- Joins a plastic pinion to a gearhead's output shaft without slip, and lets it be taken off again.
- Distances run from the gearhead's face along the shaft.
- Shaft: 3 mm across, 12 long, with a flat 0.2 deep from 2 mm to its end.
- Pinion: acetal, 6 mm bore, 6 long, root diameter 13. It must sit from 2.5 to 8.5 mm, as near the gearhead's bearing as possible.
- Free room beyond the pinion: up to 15 mm from the face, where a carpeted wall begins.
- Torque: 0.225 N m, reversing about twice a second.
- Five per year.

A screw thread in acetal would creep loose under reversing torque, and the shaft's flat is too shallow to drive plastic. A brass hub takes the screw and spreads the load. It is turned from bar and then cross-drilled.

The 6.08 mm shank is knurled and fills the pinion's whole bore. At full torque the knurl passes 0.225 / 0.00304 = 74 N over 115 mm², only 0.65 MPa.

The pinion must sit by the gearhead, so the screw goes beyond it, in a head 9 mm across and 4 long. That ends at 12.5 mm, clear of the wall. The head leaves 3 mm of thread between shaft and outside, so an M2.5 × 3 set screw on the flat stays below the surface. It stands 10.5 mm from the gearhead's face, well on the flat. The shank's end and the bore have 0.3 mm lead-ins.

CAD program (CadQuery, mm):

```python
"""Pinion hub.

z = 0 is the shank's end, 2.5 mm from the gearhead's face; z runs along the shaft, away from the gearhead.
"""

import cadquery as cq

LEAD_IN = 0.3
PINION_T = 6
PINION_BORE = 6
HUB_D, HUB_L, HUB_GRIP = 9, 4, 0.08  # brass hub, on the wall side so that the teeth lie next to the gearhead's bearing
SET_SCREW = 2.5
SET_SCREW_Z = 8
OUTPUT_D = 3


hub = (
    cq.Workplane("XY")
    .circle((PINION_BORE + HUB_GRIP) / 2)
    .extrude(PINION_T)  # knurled into the pinion
    .faces(">Z")
    .workplane()
    .circle(HUB_D / 2)
    .extrude(HUB_L)
    .faces(">Z")
    .edges()
    .chamfer(LEAD_IN)
    .faces(">Z")
    .workplane()
    .hole(OUTPUT_D)
    .faces("<Z")
    .edges()
    .chamfer(LEAD_IN)
)
set_screw = cq.Workplane("YZ").center(0, SET_SCREW_Z).circle(SET_SCREW / 2).extrude(HUB_D)

result = hub.cut(set_screw)
```
